Four of these clamp a servo motor together, which makes 400,000 a year. From the face under the head, each passes a 3.4 mm hole through a 7 mm shield, then a 3.6 mm way through 93 mm of aluminium housing. At 100 mm it meets a blind M3 thread in the front shield, also aluminium, with 5.8 mm of full thread. The head is tightened from behind. A cover then goes over it, with a notch of 3.5 mm radius and 5 mm height for the head.

The joint must pass 7.16 N m by friction at a radius of about 38 mm. A belt pull on the shaft adds up to about 100 N of tension to a screw, and a bearing spring adds 28 N. The motor runs up to 60 K warmer than it was assembled, and the aluminium grows more than steel. Splashes reach the heads.

Friction first: 7.16 / 0.038 = 188 N at the joint. At a coefficient of 0.15 that needs about 315 N of clamping from each screw, or some 440 N with the other loads. Heat adds up to 11e-6 x 60 x 210,000 = 139 MPa in the shank. Class 10.9 leaves ample room to tighten well above all this.

The screw is headed from 23MnB4 wire, thread rolled, hardened and plated with 5 µm of zinc-nickel, then baked against hydrogen embrittlement and passivated black. Blackening alone falls short: splashes wash the oil off the heads, and they rust. 5 µm is the most that a 6g thread of this size has room for. The screw is 105 mm long, so 5 mm enters the thread and its tip stays off the bottom. Only the last 12 mm is threaded.

The shank keeps the 2.68 mm from which the thread is rolled. That needs no extra forming, is still stronger than the thread's core, and leaves 0.46 mm all round in the housing. A 5.5 mm socket head fits the notch and takes a key from straight behind.

The part in FreeCAD (millimetres):

```python
"""Tie screw. M3 with an ISO 4762 head; the shank keeps the diameter that the thread is rolled from.

Its plating, 0.005 of black zinc-nickel, isn't drawn
"""

import math

import FreeCAD as App
import Part
from FreeCAD import Vector


def half_section(*corners):
    """An outline of (radius, z) corners to revolve."""
    points = [Vector(r, 0, z) for r, z in corners]
    return Part.Face(Part.makePolygon(points + points[:1]))


def ring_section(inner_d, outer_d, z0, z1):
    return half_section((inner_d / 2, z0), (outer_d / 2, z0), (outer_d / 2, z1), (inner_d / 2, z1))


TIE_L, TIE_ROLLED, TIE_SHANK = 105, 12, 2.68


def make_cap_screw(length):
    """M3."""
    section = half_section((0, -length), (1.15, -length), (1.5, 0.35 - length), (1.5, 0), (2.75, 0), (2.75, 2.7),
                           (2.5, 3), (0, 3))
    screw = section.revolve(Vector(0, 0, 0), Vector(0, 0, 1), 360)
    corner_r = 1.25 / math.cos(math.pi / 6)
    corners = [Vector(corner_r * math.cos(k * math.pi / 3), corner_r * math.sin(k * math.pi / 3), 3)
               for k in range(6)]
    socket = Part.Face(Part.makePolygon(corners + corners[:1])).extrude(Vector(0, 0, -1.65))
    return screw.cut(socket)


screw = make_cap_screw(TIE_L)
ring = ring_section(TIE_SHANK, 4, TIE_ROLLED - TIE_L, 0).revolve(Vector(0, 0, 0), Vector(0, 0, 1), 360)

result = screw.cut(ring)
Part.show(result)
```
